A 34 g toy quadcopter, 110 mm across, needs an upper guard that keeps a flat hand off its rotors, lets air through, and comes off without tools for a blade change. Heights here are from the seam on the frame's rim.

The rim has eight upright plates, 10.6 mm wide, every 45 degrees, with outer faces at 55 mm radius and inner faces at 53.6 mm. On the diagonals there are 1.85 mm holes at 52.4 mm radius, 3.1 mm deep. Behind each of the other four plates is a pair of catch ribs, 8.0 mm apart between faces, starting at 52 mm radius with undersides at -6.0 mm. The rim's lower edge is at -7.0 mm. The rotors are 34.6 mm across on a 29.4 mm radius and reach -1.7 mm. The guard may rise 22 mm, must take falls from 850 mm, and is painted gold. Our tools have no side slides. Yearly need: 500,000.

I mould it in ABS, which is springy enough for snaps and takes paint. The shell is a shallow crown of 160 mm radius with a 10 mm shoulder, 16.3 mm above the seam. It is cut into a lattice 1.1 mm thick. Four ribs 2.8 mm wide carry it, and chevrons of 1.15 mm bars fill between them, slim so that they block little air.

Four 1.7 mm pegs enter the diagonal holes, and four tongues behind the other plates stop those from being pushed inward. Eight hooks hold it down. Each is 1.6 mm thick and catches its rib by 0.45 mm. Over a free length of 9.5 mm that strains it 3 x 1.6 x 0.45 / (2 x 9.5²) = 1.2%, which ABS stands.

The hooks run on to tabs 3.3 mm below the rim, where two fingers pinch a pair together to free it. Each barb lies under a lattice window, so tool steel reaches its ledge from above without a slide.

The model, in CadQuery:

```python
"""Top cage, as it sits on the toy: z = 0 lies 29.7 mm below the seam."""

import cadquery as cq
from math import asin, atan2, cos, degrees, hypot, radians, sin, sqrt, tan

DRAFT, SEAT_DRAFT = 1, 0.6  # the less on pegs and hooks
SHUT_OFF = 2.2  # draft of windows and notches in which a mould shuts steel on steel
LEAD_IN = 0.3
AXES = (0, 90, 180, 270)  # bearings of the main ribs, tongues and hooks
DIAGONALS = (45, 135, 225, 315)  # bearings of the pegs
CAGE_R = 55
TOP_Z = 46
CROWN_R = 160
CROWN_EDGE = 48.2  # the crown runs into the shoulder here
SHOULDER_R = 10
LATTICE_T = 1.1
DISC_R = 10.6
RIB_W = 2.8
BAR_W = 1.15
FORK = 22.5  # bearing of the bars on which the chevrons fork
STAR = (11.6, 20.5)  # radii of the star round the disc: on a diagonal, on a main rib
FORK_START = 14.9
CHEVRONS = ((27.3, 39.4, 36.5), (38.1, 55, 52.3))  # radii: fork, end on a main rib, end on a diagonal
PAD_R, PAD_W = 50, 7.2  # foot of a main rib
WINDOW_CORNER = 0.3
RIM_T = 1.4  # thickness of the frame's rim plates
RIM_Z = (22.7, 32.7)
RIM_WINDOW_Z = (24, 31.2)
RIM_CORNER = 1.4
PLATE_W = 10.6
SEAM_Z = 29.7
POST_R = 52.4
PEG_D = 1.7
PEG_L = 2.9
PEG_BOSS_D = 2.3
WEB_T = 1.6
TONGUE_W, TONGUE_T, TONGUE_PLAY = 2.4, 1.15, 0.15  # on the axes a tongue lies behind the plate
HOOK_SPAN, HOOK_SIDE, HOOK_T = (51.4, 53), 3.85, 1.6  # and on each side of it a hook: along the axis, to its back
HOOK_BARB, HOOK_NOSE, HOOK_PLAY = 0.6, 1.6, 0.15
TAB_Z, TAB_T = 19.4, 1.1  # a hook ends under the rim in a tab; two fingers pinch a pair of them to free the cage
CATCH_Z = 23.7
DECK_Z = 18
RIM_IN = CAGE_R - RIM_T
HOOK_LEDGE_Z = CATCH_Z - HOOK_PLAY


def polar(r, bearing, side=0):
    """The point r out along a bearing, and side to the left of it."""
    c, s = cos(radians(bearing)), sin(radians(bearing))
    return (r * c - side * s, r * s + side * c)


def at(r, bearing, z=0):
    """A place r out along a bearing, its x pointing outward."""
    return cq.Location((*polar(r, bearing), z), (0, 0, bearing))


def lean(height, draft=DRAFT):
    return height * tan(radians(draft))


def turned(section):
    """A solid of revolution about z, from the corners (r, z) of its section."""
    return cq.Workplane("XZ").polyline(section).close().revolve(360, (0, 0, 0), (0, 1, 0))


def ring(r0, r1, z0, z1):
    return turned([(r0, z0), (r1, z0), (r1, z1), (r0, z1)])


def post(d, z0, z1, draft=DRAFT):
    """A round post from its root at z0 to its tip at z1, where it is d across."""
    return turned([(0, z0), (d / 2 + lean(abs(z1 - z0), draft), z0), (d / 2, z1), (0, z1)])


def rib(x0, x1, w, z0, z1, draft=DRAFT):
    """A rib along x from its root at z0, where it is w wide, to z1; drafted all round."""
    root = cq.Plane((0, 0, z0), xDir=(1, 0, 0), normal=(0, 0, 1 if z1 > z0 else -1))
    return cq.Workplane(root).center((x0 + x1) / 2, 0).rect(x1 - x0, w).extrude(abs(z1 - z0), taper=draft)


def prism(section, x0, x1):
    """A bar along x, from the corners (y, z) of its section."""
    return cq.Workplane("YZ", origin=(x0, 0, 0)).polyline(section).close().extrude(x1 - x0)


def around(shape, bearings, r=0):
    return cq.Workplane(obj=cq.Compound.makeCompound([shape.val().moved(at(r, b)) for b in bearings]))


def dome(inset, z0):
    """All that lies under the crown and its shoulder, inset from their outer face, down to z0."""
    slope = asin(CROWN_EDGE / CROWN_R)
    outward = cq.Vector(sin(slope), cos(slope), 0)
    shoulder = cq.Vector(0, TOP_Z - CROWN_R, 0) + outward * (CROWN_R - SHOULDER_R)
    edge = shoulder + outward * (SHOULDER_R - inset)
    foot = (shoulder.x + sqrt((SHOULDER_R - inset) ** 2 - (z0 - shoulder.y) ** 2), z0)
    return (
        cq.Workplane("XZ")
        .moveTo(0, TOP_Z - inset)
        .radiusArc((edge.x, edge.y), CROWN_R - inset)
        .radiusArc(foot, SHOULDER_R - inset)
        .lineTo(0, z0)
        .close()
        .revolve(360, (0, 0, 0), (0, 1, 0))
    )


def lattice_windows():
    """Cutters of the openings between the top cage's bars, from one main rib to the next."""
    bars = [(polar(DISC_R - 1, 45), polar(CAGE_R + 1, 45))]
    for main, fork in ((0, FORK), (90, 90 - FORK)):
        bars.append((polar(STAR[0], 45), polar(STAR[1], main)))
        bars.append((polar(FORK_START, fork), polar(CAGE_R + 1, fork)))
        for knee, on_rib, on_diagonal in CHEVRONS:
            bars.append((polar(knee, fork), polar(on_rib, main)))
            bars.append((polar(knee, fork), polar(on_diagonal, 45)))
    pad = [(PAD_R, 0), (PAD_R, PAD_W / 2 - 0.5), (PAD_R + 1.5, PAD_W / 2), (CAGE_R + 1, PAD_W / 2), (CAGE_R + 1, 0)]
    z = RIM_Z[1]
    windows = (
        cq.Workplane("XY", origin=(0, 0, z))
        .circle(CAGE_R)
        .circle(DISC_R)
        .extrude(TOP_Z)
        .intersect(cq.Workplane("XY").box(CAGE_R, CAGE_R, TOP_Z, centered=False).translate((RIB_W / 2, RIB_W / 2, z)))
    )
    for outline in (pad, [(y, x) for x, y in pad]):
        windows = windows.cut(cq.Workplane("XY", origin=(0, 0, z)).polyline(outline).close().extrude(TOP_Z))
    for (ax, ay), (bx, by) in bars:
        bar = (
            cq.Workplane("XY")
            .box(hypot(bx - ax, by - ay), BAR_W, TOP_Z, centered=(False, True, False))
            .rotate((0, 0, 0), (0, 0, 1), degrees(atan2(by - ay, bx - ax)))
            .translate((ax, ay, z))
        )
        windows = windows.cut(bar)
    short = [v.Center() for e in windows.faces("<Z").edges().vals() if e.Length() < 1.5 for v in e.Vertices()]

    def rounded(edge):
        c = edge.Center()
        return hypot(c.x, c.y) < RIM_IN and all(hypot(c.x - p.x, c.y - p.y) > 1e-4 for p in short)

    return windows.edges("|Z").filter(rounded).fillet(WINDOW_CORNER)


def rim_windows():
    """Cutters of the eight windows between the rim plates."""
    low, high = RIM_WINDOW_Z
    half = CAGE_R * sin(radians(FORK) - PLATE_W / 2 / CAGE_R)
    waist = half + lean(SEAM_Z - low)
    outline = [(-half, low), (half, low), (waist, SEAM_Z), (waist, high), (-waist, high), (-waist, SEAM_Z)]
    window = (
        prism(outline, CAGE_R - 6, CAGE_R + 1)
        .edges("|X")
        .filter(lambda e: abs(e.Center().z - SEAM_Z) > 0.1)
        .fillet(RIM_CORNER)
    )
    return around(window, [b + FORK for b in AXES + DIAGONALS])


def hook(hand):
    """Hangs beside the foot of a main rib; its barb lies under a window of the lattice and points away from the rib."""
    ledge, nose = HOOK_LEDGE_Z, HOOK_LEDGE_Z - HOOK_NOSE
    front, barb, slant = HOOK_SIDE - HOOK_T, HOOK_SIDE + HOOK_BARB, lean(TOP_Z - ledge, SEAT_DRAFT)
    back = HOOK_SIDE - 0.15
    tab = [(back - TAB_T, TAB_Z), (back - LEAD_IN, TAB_Z), (back, TAB_Z + 2 * LEAD_IN), (HOOK_SIDE, nose)]
    section = [(front - slant, TOP_Z), (front, nose), *tab, (barb, ledge - 0.5), (barb, ledge), (HOOK_SIDE, ledge), (HOOK_SIDE - slant, TOP_Z)]
    return prism([(hand * y, z) for y, z in section], HOOK_SPAN[0] - 1, HOOK_SPAN[1] + 1).intersect(
        rib(HOOK_SPAN[0] - slant, HOOK_SPAN[1] + slant, PLATE_W, TOP_Z, TAB_Z - 1, SEAT_DRAFT)
    )


def hook_way():
    """The room over a pair of barbs, open upward; it nicks the inner edge of the hoop."""
    tip = HOOK_LEDGE_Z - 0.1
    flare = lean(TOP_Z - tip, SHUT_OFF) + 0.05
    return rib(HOOK_SPAN[0] - flare, HOOK_SPAN[1] + flare, 2 * (HOOK_SIDE + HOOK_BARB + flare), TOP_Z, tip, SHUT_OFF)


hoop_z = RIM_WINDOW_Z[1]
tip, shoulder = SEAM_Z - PEG_L, SEAM_Z + 0.1
back = RIM_IN - TONGUE_PLAY
openings = lattice_windows()
stubs = (
    ring(RIM_IN + 0.05, CAGE_R - 0.08, SEAM_Z, hoop_z)
    .cut(rim_windows())
    .union(ring(RIM_IN + 0.05, RIM_IN + 0.6, hoop_z, hoop_z + 1))
)
peg = (
    post(PEG_BOSS_D, TOP_Z, shoulder, 0.7)
    .union(turned([(0, shoulder), (PEG_D / 2, shoulder), (PEG_D / 2 - lean(PEG_L - LEAD_IN, SEAT_DRAFT), tip + LEAD_IN), (PEG_D / 2 - LEAD_IN, tip), (0, tip)]))
    .union(rib(0, CAGE_R - RIM_T / 2 - POST_R, WEB_T, TOP_Z, shoulder, 0.7))
)
tongue = turned(
    [(back - TONGUE_T - lean(TOP_Z - tip), TOP_Z), (back - TONGUE_T, tip), (back - 0.2, tip), (back - 0.05, tip + 0.4), (back + 0.02, shoulder), (RIM_IN + 0.5, shoulder), (RIM_IN + 0.5, TOP_Z)]
).intersect(rib(0, 2 * CAGE_R, TONGUE_W + 2 * lean(TOP_Z - SEAM_Z), TOP_Z, tip))
joints = (
    around(peg, DIAGONALS, POST_R)
    .union(around(tongue, AXES))
    .union(around(hook(1), AXES))
    .union(around(hook(-1), AXES))
    .intersect(dome(LATTICE_T / 5, hoop_z).union(ring(0, CAGE_R, DECK_Z, hoop_z)))
)
cage = (
    dome(0, hoop_z)
    .cut(dome(LATTICE_T, hoop_z))
    .cut(around(openings, AXES))
    .cut(around(hook_way().cut(rib(0, 2 * CAGE_R, PAD_W, 0, TOP_Z, 0)), AXES))
    .union(stubs)
    .union(joints)
)

result = cage
```
